- Closes the open end of a conveyor's side channel, and joins it to the next conveyor.
- The channel is stainless 304, 110 mm high and 60 mm deep, with 3 mm walls, open on one long side.
- The next conveyor butts against the channel's end. It has two M8 bolts, 76 mm apart on a vertical line, centred in the channel's height and 31.5 mm from the outer face of the web.
- Nothing may stand out past the channel's end or its flanges.
- A knock on the joint puts 250 N on each bolt.
- Cleaned with damp cloths; hands pass near the edges.
- 160 a year, four on each machine.

Since nothing may stand proud, the plate goes inside the channel and not over its end. It is 57 × 103 mm, which fills the space between web, flanges and open side but for half a millimetre at each flange. It can be welded along three edges.

A rolled channel is rounded inside, where web and flanges meet, by about its wall of 3 mm. With 1 mm corners and no play between the flanges, the plate would stop about 2 mm short of the web, and stand as far out past the flanges. Its corners therefore have a 4 mm radius, which clears the channel's, and the welds close the half millimetre at each flange.

Laser-cut 304 sheet suits a flat part with two holes, and matches the channel for welding. The thickness follows from the bolts. Each hole lies 14 mm from the nearer flange, so 250 N bends the plate with 3,500 N mm. At 4 mm thick the section modulus is 57·4²/6 = 152 mm³, and the stress 23 MPa.

The holes are 9 mm, which gives the M8 bolts half a millimetre each way to line up two conveyors. The corners are round, and the part is tumbled so that no sharp edge meets a cleaner's hand.

The model, in FreeCAD:

```python
"""Channel end. Closes a channel, and bolts the lane to the next conveyor.

Drawn flat: y runs up the channel, and z from its end inward. The origin is at mid-height, 31.5 from the web's outer face.
"""

import FreeCAD as App
import Part
from FreeCAD import Vector

CLEARANCE = {3: 3.4, 4: 4.5, 5: 5.5, 6: 6.6, 8: 9, 10: 11, 12: 13.5}
CHANNEL_H, CHANNEL_W, CHANNEL_T, END_PLATE_T = 110, 60, 3, 4  # rolled channel, as the brake is shorter than the lane
SIDES = (-1, 1)

w = CHANNEL_W - CHANNEL_T
h = CHANNEL_H - 2 * CHANNEL_T - 1  # half a millimetre of play at each flange, which the welds close
t = END_PLATE_T
corner = 4  # clears the rolled channel's inner radius of about 3
bores = [Part.makeCylinder(CLEARANCE[8] / 2, t, Vector(0, s * 38, 0)) for s in SIDES]

piece = Part.makeBox(w, h, t, Vector(-w / 2, -h / 2, 0))
piece = piece.makeFillet(corner, [e for e in piece.Edges if e.BoundBox.ZLength > t / 2])
piece = piece.cut(bores)

result = piece
Part.show(result)
```
